After winding, each slot of a servo stator has to be shut towards the rotor, and the coils of two different phases in it kept apart. Nine slots per motor and 6,000 motors make 54,000 pieces a year.

All sizes are in the slot's section, from the motor's axis outward along the slot's middle line.
- The slot is lined with film. Inside the film it is 4.8 mm wide at 16.8 mm radius, and each flank opens by 20°. The floor is at 27.6 mm.
- The film's two lips close the inner end but for a 1.8 mm gap.
- The coils leave a free lane of 1.8 mm down the middle.
- The stack is 65.8 mm long.

The piece slides in from one end and is then set in resin. The supply is 560 V, the winding may reach 130 °C, and wire must keep 3 mm from bare iron, measured over surfaces.

The same section runs the whole length, so the wedge is extruded in PBT-GF30 V0 and cut to 74 mm. That puts 4.1 mm beyond the stack at each end, where the wire leaves the slot.

The section is a T. Its head lies behind the film's lips, 1.1 mm thick, 4.5 mm wide in front and 5.3 mm at the back, with flanks that follow the slot's 20°. It clears the film by about 0.15 mm a side, enough to slide. A path from wire to iron has to go down the head's side, along the lip and round its edge, which makes about 3 mm.

The web is 1.1 mm thick in the 1.8 mm lane and reaches to 27.5 mm radius, just short of the film on the floor. It parts the two phases over the full depth of the coils. The corners are rounded so they don't scrape film or enamel.

The part in CadQuery (millimetres):

```python
"""Slot wedge. Its head shuts the slot behind the liner's lips, and its web parts the two phases."""

import math
import cadquery as cq

TEETH = 9
TOOTH_W = 6.2
TIP_R = 16.4
SLOT_FLOOR_R = 28
SLOT_ROOF = 6
LINER_T = 0.35
LINER_PLAY = 0.02
WEDGE_T, WEDGE_WEB, WEDGE_L = 1.1, 1.1, 74
tan = lambda degrees: math.tan(math.radians(degrees))
cos = lambda degrees: math.cos(math.radians(degrees))


def slot_half(inset=0):
    """Corners of half a slot that lies along x: the tooth's neck, its root, and the middle of the slot's floor."""
    half = 180 / TEETH
    flank = lambda x: (TOOTH_W / 2 + inset) / cos(half) - x * tan(half)
    floor = SLOT_FLOOR_R - inset / cos(SLOT_ROOF)
    root = (floor + tan(SLOT_ROOF) * flank(0)) / (1 + tan(SLOT_ROOF) * tan(half))
    return [(TIP_R + inset, flank(TIP_R + inset)), (root, flank(root)), (floor, 0)]


(front, y), _, (floor, _) = slot_half(LINER_T + 2 * LINER_PLAY)
back, tip = front + WEDGE_T, floor - 0.1
half = [(front, y + 0.15), (back, y + 0.15 - WEDGE_T * tan(180 / TEETH)), (back, -WEDGE_WEB / 2), (tip, -WEDGE_WEB / 2)]
wedge = (
    cq.Workplane("XY")
    .polyline(half + [(x, -y) for x, y in reversed(half)])
    .close()
    .extrude(WEDGE_L)
    .edges("|Z and (not >X)")
    .fillet(0.3)
    .edges("|Z and >X")
    .fillet(0.4)
)

result = wedge
```
